- Head of an outdoor gas flowmeter, which one fitter lifts; 2,000 a year. From its centre: x right, y rear, z up, in mm.
- Stem spigot, upward from z=-82: 25.9 across for 8, then 24.9 with a 25.8 O-ring, then M24x1.5 up to 31. Four facings, held by an M5 dog-point screw at z=-77.
- Two covers: M90x2, stopping at y=±40, O-rings 87x2; M4 lock screws at z=-53.3.
- Boards, 78 across: M3 at y=±41, radius 35; electronics in front (45/135/225/315°), terminals behind (30/150/210/330°), wired separately.
- Grommet between them: 25 hole, 3.5 wall.
- Cable entries: M20x1.5 at (±56,22,34).
- Lead clip: M3 at (-7,-1,-21). Earths: M4 at (0,35,29) and (-50,22,-32). Nameplate: M3, 34x22 apart, about (56,-8,0).
- Pull: 350 N sideways at z=51, up to y=±85. IP65, -20 to 45 °C.

Two sealed rooms, a turning neck and two cable entries go into one die casting. A380 keeps the lift light. Milling would start from a block of 112 x 120 x 131 mm, 4.8 kg, each time.

The die halves part at x = 0, and slides form the neck and both rooms, which have 1.2° of draft. Machined faces carry 0.5 mm of stock. The coating is powder, with threads, both earth seats, the covers' seal lands and the neck's bores masked: the spigot has only 0.05 mm of play a side, less than a coat of powder.

A 3.5 mm wall at y = 8 to 11.5 separates terminals from electronics, so wiring leaves the electronics alone.

The neck's mouth is bored 26 mm and the seal land 25 mm, so the O-ring passes the set screws' holes without being cut.

Taking the full lever to the neck's end, the pull gives 350 x 133 / 2,541 mm³ = 18 MPa in the 33 mm neck round its thread. Pulled at y = ±85, the head twists with 350 x 85 = 30 N·m, more than the brief's one set screw holds without yielding. At 11.25 mm from the axis it puts 2,640 N on a lone screw's 3.5 mm dog, which at half the dog's 2.5 mm length bends it with 785 MPa; stainless steel 304 yields at 210 MPa soft and about 450 MPa cold-worked. So the neck has four M5 holes at z = -77, a quarter turn apart, and a screw stands in each of the spigot's four keyways, whichever way the head faces. Shared by four, the stress is 196 MPa. The dogs have play in their keyways and don't share quite evenly, so the screws are bought cold-worked.

The part in CadQuery (millimetres):

```python
"""Housing."""

import cadquery as cq
from math import asin, cos, pi, radians, sin, sqrt, tan

PITCH = {3: 0.5, 4: 0.7, 5: 0.8, 18: 1.5, 20: 1.5, 24: 1.5, 90: 2}
STOCK = 0.5  # on machined faces of die castings
HEX_TOP = 148
NECK_MOUTH, NECK_MOUTH_L, LEAD_INS = 26, 8, (1.2, 8.85)  # wide enough for the O-ring to pass the set screws' holes
NECK_BORE = 25
NECK_BORE_L = 16.5
NECK_THREAD = 24
SET_SCREW_D = 5
SET_SCREW_Z = 5
GROOVE_W = 2.65
GROOVE_H = 1.6
HEAD_Z = 230
BARREL_D, COLLAR_D, SHOULDER_Y, MOUTH_Y = 89, 97, 40, 60
ROOM_D, ROOM_DRAFT, WALL_Y, WALL_T, GROMMET_D = 81, 1.2, 8, 3.5, 25  # the harness plug passes the grommet's hole
COVER_THREAD, SEAL_BORE, SEAL_Y, RELIEF_Y, RELIEF_W = 90, 91, 41.3, 45, 3
NECK_D, NECK_L, THROAT_D, THROAT_BORE, NECK_TAP = 36, 21, 33, 15, 34
SIDE_X = 56
ENTRY_D, ENTRY_Y, ENTRY_Z, ENTRY_THREAD, ENTRY_TAP, ENTRY_END = 27, 22, 34, 20, 15, 8  # cable entries: M20 x 1.5
PAD_L = 42
PAD_H = 30
PAD_Y = -8
PAD_RIM = 3
PAD_FLOOR = 45
PLATE_SCREWS = (34, 22)
LUG_X = -50
LUG_Z = -32
LUG_D = 10
LOCK_Z = -53.3
LOCK_Y = 34.6
LOCK_L = 15
LOCK_D = 9
EARTH_Y, EARTH_Z, EARTH_SEAT_D = 35, 29, 12  # inner earth post; both seats are spot-faced and masked
POST_R = 35
POST_Y = 41
POST_W = 6
M3_DEPTH = 8
M4_DEPTH = 9.5
NECK_Z = HEX_TOP - HEAD_Z
FRONT_ANGLES, REAR_ANGLES = (45, 135, 225, 315), (30, 150, 210, 330)  # of the board posts
FRONT_POSTS, REAR_POSTS = ([(POST_R * cos(radians(a)), POST_R * sin(radians(a))) for a in angles] for angles in (FRONT_ANGLES, REAR_ANGLES))
CORNERS = ((1, 1), (-1, 1), (-1, -1), (1, -1))
PLATE_HOLES = [(i * PLATE_SCREWS[0] / 2, j * PLATE_SCREWS[1] / 2) for i, j in CORNERS]
CLIP_W = 7
CLIP_REACH = 7
CLIP_Y, CLIP_Z, CLIP_BOSS_D, LEDGE = 1, -21, 8, 2.5  # its boss on the wall
MOUTH_OUT = [(COVER_THREAD / 2 - 1.5, MOUTH_Y), (COVER_THREAD / 2, MOUTH_Y - 1.5), (COVER_THREAD / 2, RELIEF_Y + 1),
             (SEAL_BORE / 2 - 0.1, RELIEF_Y), (SEAL_BORE / 2 - 0.1, SHOULDER_Y), (COLLAR_D / 2 + 1, SHOULDER_Y)]
MOUTH_GROOVES = [(SEAL_BORE / 2 - GROOVE_H, SEAL_Y, GROOVE_W), (COVER_THREAD / 2 - 1.4, RELIEF_Y, RELIEF_W)]
# z outward, y up
FRONT = cq.Location(cq.Plane((0, 0, 0), (1, 0, 0), (0, -1, 0)))
REAR = cq.Location(cq.Plane((0, 0, 0), (-1, 0, 0), (0, 1, 0)))
LEFT = cq.Location(cq.Plane((0, 0, 0), (0, -1, 0), (-1, 0, 0)))
RIGHT = cq.Location(cq.Plane((0, 0, 0), (0, 1, 0), (1, 0, 0)))
DOWN = cq.Location((0, 0, 0), (1, 0, 0), 180)
EARTH_SEATS = [LEFT * cq.Location((-ENTRY_Y, LUG_Z, -LUG_X)), REAR * cq.Location((0, EARTH_Z, EARTH_Y))]
CLIP_SEAT = FRONT * cq.Location((-CLIP_REACH, CLIP_Z, CLIP_Y))


def placed(body, *places):
    """Copies of a body, one at each place."""
    return body.newObject([body.val().moved(place) for place in places])


def joints(body, *parts):
    """The edges of a body along which its parts meet."""
    own = cq.Compound.makeCompound([edge for part in parts for edge in part.edges().vals()])
    return body.edges().filter(lambda e: cq.Vertex.makeVertex(*e.positionAt(0.5).toTuple()).distance(own) > 0.01)


def joined(body, part, radius):
    """A body with a part added and a fillet around its foot."""
    return joints(body.union(part), body, part).fillet(radius)


def rounded(*outline):
    """A closed wire through points (x, y); a third number rounds that corner."""
    wire = cq.Wire.makePolygon([cq.Vector(*corner[:2]) for corner in outline], close=True)
    for x, y, radius in (corner for corner in outline if len(corner) == 3):
        wire = wire.fillet2D(radius, cq.NearestToPointSelector((x, y, 0)).filter(wire.Vertices()))
    return wire


def revolved(*outline):
    """An outline of (radius, height) turned about z; a third number rounds that corner."""
    return (cq.Workplane(obj=rounded(*outline)).toPending()
            .revolve(360, (0, 0, 0), (0, 1, 0))
            .rotate((0, 0, 0), (1, 0, 0), 90))


def drafted(outline, neutral, angle, *heights):
    """A body between two heights. Its outline, a function of the inset, narrows upward and is true at the neutral height."""
    wires = [outline((z - neutral) * tan(radians(angle))).moved(cq.Location((0, 0, z))) for z in heights]
    return cq.Workplane(obj=cq.Solid.makeLoft(wires, True))


def cylinder(d, length):
    return cq.Workplane().circle(d / 2).extrude(length)


def ring(outside, bore, length, z=0):
    return cq.Workplane(origin=(0, 0, z)).circle(outside / 2).circle(bore / 2).extrude(length)


def tapped(d, depth):
    """A blind thread toward -z, its core drilled three pitches deeper."""
    core, end = (d - PITCH[d]) / 2, -depth - 3 * PITCH[d]
    return revolved((0, 1), (d / 2, 1), (d / 2, -depth), (core, -depth), (core, end), (0, end))


def room_outline(angles, inset):
    """A round wall with four posts standing out of it, their corners rounded."""
    wall, post, corner = ROOM_D / 2 - inset, POST_W / 2 + inset, 2.5 - inset
    reach, v = ROOM_D / 2 - 2.5, POST_W / 2 + 2.5  # centre of a rounded corner, from the middle of the room and of the post
    u = sqrt(reach ** 2 - v ** 2)
    middle = (asin(v / reach) - pi / 2) / 2
    bend = (u + corner * cos(middle), v + corner * sin(middle))
    foot = (u * wall / reach, v * wall / reach)

    def at(angle, point, side=1):
        a, x, y = radians(angle), point[0], side * point[1]
        return x * cos(a) - y * sin(a), x * sin(a) + y * cos(a)

    path = cq.Workplane().moveTo(*at(angles[-1], (POST_R, post)))
    for last, angle in zip((angles[-1], *angles), angles):
        path = (path.lineTo(*at(last, (u, post)))
                .threePointArc(at(last, bend), at(last, foot))
                .threePointArc(at(last + (angle - last) % 360 / 2, (wall, 0)), at(angle, foot, -1))
                .threePointArc(at(angle, bend, -1), at(angle, (u, post), -1))
                .lineTo(*at(angle, (POST_R, post), -1))
                .threePointArc(at(angle, (POST_R - post, 0)), at(angle, (POST_R, post))))
    return path.close().val()


def room(floor, angles):
    """A compartment along z, from its floor out through the mouth, with four posts for a board."""
    flare = MOUTH_Y + STOCK
    return (drafted(lambda inset: room_outline(angles, inset), POST_Y, -ROOM_DRAFT, POST_Y, floor)
            .faces("<Z").edges().fillet(1.2)
            .union(revolved((0, POST_Y), (ROOM_D / 2, POST_Y), (ROOM_D / 2 + 0.5, flare), (0, flare))))


def clip_boss():
    """About its seat. The ledge beside the clip keeps it from turning with its screw."""
    edge = -CLIP_W / 2 - 0.6

    def outline(inset):
        d = CLIP_BOSS_D - 2 * inset
        return cq.Workplane(origin=(0, -LEDGE / 2, 0)).slot2D(LEDGE + d, d, 90).val()

    clip = (cq.Workplane(obj=rounded((edge, 0, 0.5), (CLIP_W, 0), (CLIP_W, LEDGE), (edge - 0.3, LEDGE))).toPending()
            .extrude(CLIP_BOSS_D, both=True))
    return drafted(outline, 0, 3, -CLIP_Y - WALL_Y - WALL_T, LEDGE).cut(placed(clip, RIGHT))


def housing_cores():
    """The hollows that the slides form: electronics room, terminal room and neck."""
    front = room(-WALL_Y, FRONT_ANGLES)
    boss = placed(clip_boss(), cq.Location((-CLIP_REACH, CLIP_Z, CLIP_Y)))
    front = joints(front.cut(boss), front, boss).fillet(1.5)
    front = front.union(revolved((0, -WALL_Y - WALL_T), (GROMMET_D / 2, -WALL_Y - WALL_T), (GROMMET_D / 2 + 0.3, -WALL_Y), (0, -WALL_Y)))

    rear = room(WALL_Y + WALL_T, REAR_ANGLES)
    post = revolved((0, WALL_Y), (LUG_D / 2, WALL_Y), (LUG_D / 2 - 0.7, EARTH_Y + STOCK), (0, EARTH_Y + STOCK)).translate((0, EARTH_Z, 0))
    rear = joints(rear.cut(post), rear, post).fillet(1.5)

    bore, core = NECK_BORE / 2 - STOCK, (NECK_THREAD - PITCH[NECK_THREAD]) / 2 - STOCK
    step, floor = NECK_Z + NECK_BORE_L - STOCK, -BARREL_D / 2 + 0.5
    neck = revolved((0, NECK_Z - STOCK), (bore, NECK_Z - STOCK), (bore - 0.5, step - 2), (core, step), (core - 0.6, floor, 1.5),
                    (THROAT_BORE / 2 + 0.3, floor), (THROAT_BORE / 2 - 0.3, -POST_R), (0, -POST_R))
    return placed(front, FRONT), placed(rear, REAR), neck


def field_outline(inset):
    """A cross that leaves room for the plate's screws in the corners of the pad."""
    x1, x2 = PLATE_SCREWS[0] / 2 - PAD_RIM - inset, PAD_L / 2 - PAD_RIM - inset
    y1, y2 = PLATE_SCREWS[1] / 2 - PAD_RIM - inset, PAD_H / 2 - PAD_RIM - inset
    outer, inner = 1.8 - inset, 1.8 + inset
    return rounded((x2, -y1, outer), (x2, y1, outer), (x1, y1, inner), (x1, y2, outer),
                   (-x1, y2, outer), (-x1, y1, inner), (-x2, y1, outer), (-x2, -y1, outer),
                   (-x1, -y1, inner), (-x1, -y2, outer), (x1, -y2, outer), (x1, -y1, inner))


def side_cores():
    """What a die half hollows along z: the field of a pad and a cable entry."""
    field = drafted(field_outline, SIDE_X, -3, SIDE_X, PAD_FLOOR).faces("<Z").edges().fillet(1)
    core = (ENTRY_THREAD - PITCH[ENTRY_THREAD]) / 2 - STOCK
    return field, revolved((0, ENTRY_END), (core - 1, ENTRY_END, 1), (core, SIDE_X + STOCK), (0, SIDE_X + STOCK))


def pad_outline(inset):
    x, y = (PAD_L + 3) / 2 - inset, (PAD_H + 3) / 2 - inset
    return rounded(*[(i * x, j * y, PAD_RIM + 1.5 - inset) for i, j in CORNERS])


def lug_outline(inset):
    """The earth lug with its rib upward."""
    r, w, top = LUG_D / 2 - inset, 4.5 / 2 - inset, -LUG_Z - PAD_H / 2 + 2 - inset
    foot = sqrt(r ** 2 - w ** 2)
    return (cq.Workplane().moveTo(w, top).lineTo(-w, top).lineTo(-w, foot)
            .threePointArc((0, -r), (w, foot)).close().val())


def lock_boss():
    r = LOCK_D / 2
    profile = (cq.Workplane(origin=(0, LOCK_Z, 0))
               .moveTo(r, LOCK_D + 1).lineTo(r, 0).threePointArc((0, -r), (-r, 0)).lineTo(-r, LOCK_D + 1).close()
               .extrude(SHOULDER_Y))
    return (cq.Workplane("YZ").center(LOCK_Z, LOCK_Y - LOCK_L / 2)
            .rect(3 * LOCK_D, LOCK_L).extrude(LOCK_D, both=True, taper=2)
            .intersect(profile))


def housing_shell():
    """The casting as the two die halves form it, parted at x = 0."""
    barrel = [(BARREL_D / 2, SHOULDER_Y - 6), (COLLAR_D / 2, SHOULDER_Y - 2.5), (COLLAR_D / 2, SHOULDER_Y + STOCK),
              (SEAL_BORE / 2 + STOCK, SHOULDER_Y + 2 * STOCK, 1), (COVER_THREAD / 2 + STOCK, MOUTH_Y + STOCK), (0, MOUTH_Y + STOCK)]
    field, entry = side_cores()
    p = (cq.Workplane("XZ", origin=(0, MOUTH_Y, 0)).circle(BARREL_D / 2).extrude(2 * MOUTH_Y)
         .rotate((0, 0, 0), (0, 1, 0), 25))
    # cable entries
    entries = revolved((0, -SIDE_X - STOCK), (ENTRY_D / 2, -SIDE_X - STOCK), (ENTRY_D / 2 + 1, 0),
                       (ENTRY_D / 2, SIDE_X + STOCK), (0, SIDE_X + STOCK))
    p = joined(p, placed(entries, cq.Location((0, ENTRY_Y, ENTRY_Z), (0, 1, 0), 90)), 1.5)
    # neck
    neck = revolved((0, NECK_Z - STOCK), (NECK_D / 2, NECK_Z - STOCK), (NECK_D / 2, NECK_Z + NECK_L - 2),
                    (THROAT_D / 2, NECK_Z + NECK_L + 2), (THROAT_D / 2, 0), (0, 0))
    p = joined(p, neck, 2)
    # side pads
    pad_sides = [cq.Location((0, PAD_Y, 0)) * side for side in (LEFT, RIGHT)]
    p = joined(p, placed(drafted(pad_outline, 0, 1.5, 0, SIDE_X), *pad_sides), 1.5)
    # earth lug and its rib
    root = -LUG_X / 2 - 5
    lug = drafted(lug_outline, root, 1, root, -LUG_X + STOCK)
    p = joined(p, placed(lug, cq.Location((0, ENTRY_Y, LUG_Z)) * LEFT), 0.8)
    # lock bosses
    p = joined(p, placed(lock_boss(), FRONT, REAR), 0.8)
    # collars and mouths
    p = p.union(placed(revolved((0, SHOULDER_Y - 6), *barrel), FRONT, REAR))
    p = p.cut(placed(field, *pad_sides))
    return p.cut(placed(entry, *[cq.Location((0, ENTRY_Y, ENTRY_Z)) * side for side in (LEFT, RIGHT)]))


p = housing_shell()
for core in housing_cores():
    p = p.cut(core)

# mouths and lock screws
p = p.cut(placed(revolved((0, MOUTH_Y), *MOUTH_OUT, (COLLAR_D / 2 + 1, MOUTH_Y + 1), (0, MOUTH_Y + 1)), FRONT, REAR))
for root, y, width in MOUTH_GROOVES:
    p = p.cut(placed(ring(COLLAR_D, 2 * root, width, y), FRONT, REAR))
p = p.cut(placed(tapped(4, M4_DEPTH), *[side * cq.Location((0, LOCK_Z, LOCK_Y)) for side in (FRONT, REAR)]))

# cable entries
entry_seats = [cq.Location((0, ENTRY_Y, ENTRY_Z)) * side * cq.Location((0, 0, SIDE_X)) for side in (LEFT, RIGHT)]
p = p.cut(placed(cylinder(ENTRY_D + 2, 1), *entry_seats))
p = p.cut(placed(tapped(ENTRY_THREAD, ENTRY_TAP), *entry_seats))

# board posts, plate and clip
p = p.cut(placed(tapped(3, M3_DEPTH),
                 *[FRONT * cq.Location((x, z, POST_Y)) for x, z in FRONT_POSTS],
                 *[REAR * cq.Location((x, z, POST_Y)) for x, z in REAR_POSTS],
                 *[RIGHT * cq.Location((PAD_Y + y, z, SIDE_X)) for y, z in PLATE_HOLES],
                 CLIP_SEAT))

# earth seats
p = p.cut(placed(cylinder(EARTH_SEAT_D, 1), *EARTH_SEATS))
p = p.cut(placed(tapped(4, M4_DEPTH), *EARTH_SEATS))

# neck
neck_end = cq.Location((0, 0, NECK_Z))
neck_bore = revolved((0, -1), (NECK_D, -1), (NECK_D, 0), (NECK_MOUTH / 2 + 0.7, 0), (NECK_MOUTH / 2, LEAD_INS[0]),
                     (NECK_MOUTH / 2, NECK_MOUTH_L), (NECK_BORE / 2, LEAD_INS[1]), (NECK_BORE / 2, NECK_BORE_L), (0, NECK_BORE_L))
p = p.cut(placed(neck_bore, neck_end))
p = p.cut(placed(tapped(NECK_THREAD, NECK_TAP), neck_end * DOWN))
for side in (FRONT, REAR, LEFT, RIGHT):  # a set screw for each of the spigot's keyways; one alone would yield
    p = p.cut(placed(cylinder(SET_SCREW_D, NECK_D), neck_end * cq.Location((0, 0, SET_SCREW_Z)) * side))

result = p
```
